- The moving half of a drone arm's folding hinge, on the end of a carbon tube of 50 outside and 47 inside.
- Datum: arm axis, with x = 0 at the hinge pin, outward. Sizes in mm.
- Pin: 8 diameter, at y = 30, along z. Two flanged bushes, 10 outside, with 1 thick flanges, run in a fork 55.2 wide. The fork's floor is at x = -16.
- Open, the sleeve lies in a fixed half-round tongue on the -y side: its bore of 55.2 runs from x = -16 to 68, its outside of 59.6 from x = 10 to 68. The tongue's end has a 15° cone, 1.2 deep.
- A collar, screwed on the tongue by a two-start thread, closes over both from x = 16 outward and bears on a round of 59.6, on both halves. Along its two seams, at +y and -y, its bore is 64 as far as x = 45. A spring leaf in each seam, 8 wide at x = 52, clicks on grooves 0.5 deep every 10°.
- Leads pass through the middle.
- It swings 135° toward +y. Bending at full thrust: 246 N m.
- Outdoors; 2,000 a year.

Tube socket, knuckle and back share one outline along the arm, so the sleeve starts as a 6061-T6 extrusion. The surfaces that fit the fork and the tongue are machined, because they have only about 0.1 mm of play a side.

The knuckle is 53 mm wide, which with two bush flanges fills the fork to 0.2 mm. The back is 54.95 mm across and lies in the tongue. Opposite it, a raised land carries on the tongue's 59.6 mm round, with the same cone at its end, so the collar wedges both together. Nine flutes on the land take one leaf, and the tongue has the same for the other.

The tube is bonded over 60 mm in a 50.1 mm bore, against a lip with a rounded mouth for the leads. Two 3 mm dowels back up the bond. They reach 1.2 mm into the tube, and the closed collar's bore stands 2.2 mm off their outer ends, so it can't keep them in the tube. Before the arm folds, the collar is screwed out past the sleeve's end, and then nothing stops them from falling out: they must be pressed into the sleeve with epoxy. The heel is cut away on a slope; a full round would jam in the tongue as the arm starts to swing.

The model, in CadQuery:

```python
"""Hinge sleeve. The moving half, bonded and pinned on the arm tube. Its heel is relieved so that it can swing out of the tongue, and its land makes the tongue's round whole.
Here x is measured from the middle of the aircraft, so the hinge pin is at x = 394."""

import math
import cadquery as cq

FIT = 0.05
LEAD_IN = 0.5
PIN_R = 394
PIN_Y = 30
MOUTH_R = 3
TONGUE_D = 59.6
TONGUE_END = 462
CONE_DROP, CONE_ANGLE = 1.2, 15  # the collar wedges tongue and sleeve together on this cone
SLEEVE_D, SLEEVE_FROM, SLEEVE_LIP = 55, 384, 44
HEEL_FOOT, HEEL_TOP = 398, 14  # the heel's relief, which clears the tongue's bore as the arm begins to fold
SLEEVE_BLEND = 8  # between the milled back and the knuckle's faces
KNUCKLE_R, KNUCKLE_HALF, KNUCKLE_END, KNUCKLE_SLOT_HALF, KNUCKLE_SLOT_DEPTH = 10, 26.5, 405, 17.5, 2
BUSH_D = 10
DOWEL_RS, DOWEL_D, DOWEL_L = (418, 432), 3, 6  # through the walls of sleeve and tube only, and pressed in with epoxy
DETENT_R = 446
FLUTES, FLUTE_PITCH, FLUTE_D, FLUTE_DEPTH, FLUTE_L = 9, 10, 4.763, 0.5, 12  # on sleeve and tongue alike, so that both leaves click on either start of the thread
TUBE_D = 50
TUBE_FROM = 402


def sin(angle):
    return math.sin(math.radians(angle))


def cos(angle):
    return math.cos(math.radians(angle))


def tan(angle):
    return math.tan(math.radians(angle))


FLUTE_AXES = [(radius * cos(a), radius * sin(a)) for radius in [(TONGUE_D + FLUTE_D) / 2 - FLUTE_DEPTH] for a in [(k - FLUTES // 2) * FLUTE_PITCH for k in range(FLUTES)]]
KNUCKLE_REACH = 49
LENGTH = TONGUE_END - SLEEVE_FROM
BORE_R = TUBE_D / 2 + 0.05

# The back fits the tongue and the knuckle fits the fork, so both are milled.
knuckle = (
    cq.Workplane("XY")
    .box(LENGTH, PIN_Y + KNUCKLE_R, 2 * KNUCKLE_HALF, centered=(False, False, True))
    .translate((SLEEVE_FROM, 0, 0))
)
section = (
    cq.Workplane("YZ", origin=(SLEEVE_FROM, 0, 0))
    .circle((SLEEVE_D - FIT) / 2)
    .extrude(LENGTH)
    .union(knuckle)
    .edges("|X and (not >Y)")
    .fillet(SLEEVE_BLEND)
)

# The turned outside and bore, as (place along the axis, radius)
turned = (
    cq.Workplane("XY")
    .moveTo(SLEEVE_FROM, KNUCKLE_REACH)
    .lineTo(KNUCKLE_END, KNUCKLE_REACH)
    .lineTo(KNUCKLE_END, TONGUE_D / 2 + 1)
    .tangentArcPoint((1, -1))
    .lineTo(TONGUE_END - CONE_DROP / tan(CONE_ANGLE), TONGUE_D / 2)
    .lineTo(TONGUE_END, TONGUE_D / 2 - CONE_DROP)
    .lineTo(TONGUE_END, BORE_R + LEAD_IN)
    .lineTo(TONGUE_END - LEAD_IN, BORE_R)
    .lineTo(TUBE_FROM, BORE_R)
    .lineTo(TUBE_FROM, SLEEVE_LIP / 2)
    .lineTo(SLEEVE_FROM + MOUTH_R, SLEEVE_LIP / 2)
    .tangentArcPoint((-MOUTH_R, MOUTH_R))
    .close()
    .revolve(360, (0, 0, 0), (1, 0, 0))
)

# The plan, with the heel's relief and the knuckle's round
plan = (
    cq.Workplane("XY", origin=(0, 0, -30))
    .moveTo(TONGUE_END + 1, -SLEEVE_D / 2 - 1)
    .lineTo(HEEL_FOOT, -SLEEVE_D / 2 - 1)
    .lineTo(SLEEVE_FROM, HEEL_TOP)
    .lineTo(SLEEVE_FROM, PIN_Y)
    .tangentArcPoint((KNUCKLE_R, KNUCKLE_R))
    .lineTo(TONGUE_END + 1, PIN_Y + KNUCKLE_R)
    .close()
    .extrude(60)
)

knuckle_slot = (
    cq.Workplane("XZ", origin=(PIN_R + 6, PIN_Y + KNUCKLE_R, 0))
    .rect(5, 2 * KNUCKLE_SLOT_HALF)
    .extrude(KNUCKLE_SLOT_DEPTH)
    .edges("|Y")
    .fillet(2.4)
)

# One of the detent's flutes, with round ends
flute = (
    cq.Workplane("XY")
    .moveTo(-(FLUTE_L + FLUTE_D) / 2, 0)
    .threePointArc(
        (-FLUTE_L / 2 - FLUTE_D / 2 * cos(45), FLUTE_D / 2 * sin(45)),
        (-FLUTE_L / 2, FLUTE_D / 2),
    )
    .lineTo(FLUTE_L / 2, FLUTE_D / 2)
    .tangentArcPoint((FLUTE_D / 2, -FLUTE_D / 2))
    .close()
    .revolve(360, (0, 0, 0), (1, 0, 0))
)

pin_hole = (
    cq.Workplane("XY", origin=(PIN_R, PIN_Y, -KNUCKLE_HALF - 0.5))
    .circle(BUSH_D / 2)
    .extrude(2 * KNUCKLE_HALF + 1)
)
dowel_holes = (
    cq.Workplane("XZ", origin=(0, TONGUE_D / 2 + 0.5, 0))
    .pushPoints([(r, 0) for r in DOWEL_RS])
    .circle(DOWEL_D / 2)
    .extrude(DOWEL_L + 0.5)
)

part = section.intersect(turned).intersect(plan).cut(knuckle_slot)
for y, z in FLUTE_AXES:
    part = part.cut(flute.translate((DETENT_R, y, z)))

result = part.cut(pin_hole).cut(dowel_holes)
```
